At the rear of a tether plug, a nut holds the cable anchor in the barrel and leads the 7 mm tether out without a sharp bend. The barrel, also of stainless 316, is 36 mm thick and has an M24 × 1.5 thread 10 mm deep. The anchor's shoulder, 21.2 mm across, lies 7.7 mm inside the barrel's end face, and its tail, 17.2 mm thick, reaches 12 mm out of it. The nut must press on that shoulder before it meets the barrel, and takes the tether's full 4.4 kN there. A bend-protection coil with a 9.4 mm bore has to stay fixed on the nut's tip. The plug drags through sewers and is opened for repair by hand or with a spanner. We make 150 plugs a year.

It drags along the pipe and carries the recovery pull, so I turn it from stainless 316 and drill it from both ends. The barrel is of the same steel, and such threads gall on each other, so the thread gets anti-seize paste each time it is closed.

The threaded spigot is 8 mm long. It meets the anchor while the nut's own shoulder is still 0.3 mm off the barrel, so the anchor is always clamped. The pull presses on a ring of 17.5 to 21.2 mm: 4,400 N / 112 mm² = 39 MPa.

A hollow of 17.5 mm, 30 mm deep from the shoulder, clears the anchor's tail. Beyond it a 7.5 mm bore guides the tether. Its mouth at the tip is rounded to 0.5 mm, as a sharp edge can cut the jacket where the tether bends into the coil.

Outside, the nut steps and tapers from 34 mm down to 13 mm over 53 mm, to slide past pipe joints when pulled backward. Square steps can catch on them: even with 1 mm chamfers on the two larger ones, they keep faces 1.5, 1 and 2 mm high toward the pull, and flats that end square add one of 1.4 mm. So each of these steps runs out behind in a 45° cone, and the flats end in a 45° slope. Its tip is 9.5 mm thick and 8 mm long, a press fit for the coil. Six flutes give a wet hand its grip, and two flats 18 mm apart take a spanner.

CAD program (FreeCAD, mm):

```python
"""Cone nut. z = 0 is its shoulder, which stands 0.3 mm off the barrel's end face; the tether leaves toward +z."""

import math
import FreeCAD as App
import Part
from FreeCAD import Vector


def polar(radius, angle):
    return radius * math.cos(math.radians(angle)), radius * math.sin(math.radians(angle))


SIDES = (-1, 1)
PLUG_D = 36
NUT_M = 24
NUT_THREAD = 10
# The steps fall at 45 degrees toward the tether, to slide past pipe joints; the coil sits against the last, square one
NUT_CONE = [(30, 0), (30, 2), (34, 2, 0.6), (34, 16.5), (29, 19), (26, 30), (24, 31), (19, 50), (13, 53), (13, 65), (9.5, 65), (9.5, 73, 0.4)]
NUT_FLATS, NUT_FLATS_Z = 18, 43
NUT_HOLLOW, NUT_HOLLOW_Z = 17.5, 30
NUT_MOUTH_R = 0.5  # spares the tether's jacket where it bends into the coil
FLUTES = 6
TETHER_D = 7


def outline(points):
    return Part.Face(Part.makePolygon(points + points[:1]))


def section(rows):
    """Face in the XZ plane from rows of diameter, z and, for some corners, a chamfer."""
    corners = [Vector(row[0] / 2, 0, row[1]) for row in rows]
    points = []
    for i, row in enumerate(rows):
        corner = corners[i]
        if len(row) > 2:
            for neighbour in (corners[i - 1], corners[(i + 1) % len(rows)]):
                points.append(corner + (neighbour - corner).normalize() * row[2])
        else:
            points.append(corner)
    return outline(points)


FLUTE_D = 11
NUT_FLUTE_R = 20.8
NUT_SECTION = [(NUT_HOLLOW, 2 - NUT_THREAD), (NUT_M, 2 - NUT_THREAD, 1), (NUT_M, -2.5), (NUT_M - 2.3, -2.5), (NUT_M - 2.3, 0), *NUT_CONE,
               (TETHER_D + 0.5, NUT_CONE[-1][1]), (TETHER_D + 0.5, NUT_HOLLOW_Z), (NUT_HOLLOW, NUT_HOLLOW_Z)]

nut = section(NUT_SECTION).revolve(Vector(0, 0, 0), Vector(0, 0, 1), 360)
mouth = [e for e in nut.Edges
         if isinstance(e.Curve, Part.Circle)
         and abs(e.CenterOfMass.z - NUT_CONE[-1][1]) < 1e-4
         and abs(e.Curve.Radius - (TETHER_D + 0.5) / 2) < 1e-4]
nut = nut.makeFillet(NUT_MOUTH_R, mouth)

for k in range(FLUTES):
    nut = nut.cut(Part.makeCylinder(FLUTE_D / 2, 20, Vector(*polar(NUT_FLUTE_R, k * 360 / FLUTES), 0)))

flat = [(NUT_FLATS / 2, NUT_CONE[-1][1]), (NUT_FLATS / 2, NUT_FLATS_Z), (PLUG_D, NUT_FLATS_Z + NUT_FLATS / 2 - PLUG_D), (PLUG_D, NUT_CONE[-1][1])]
for side in SIDES:  # each flat ends in a slope of 45 degrees
    nut = nut.cut(outline([Vector(side * x, -PLUG_D, z) for x, z in flat]).extrude(Vector(0, 2 * PLUG_D, 0)))

result = nut.removeSplitter()
Part.show(result)
```
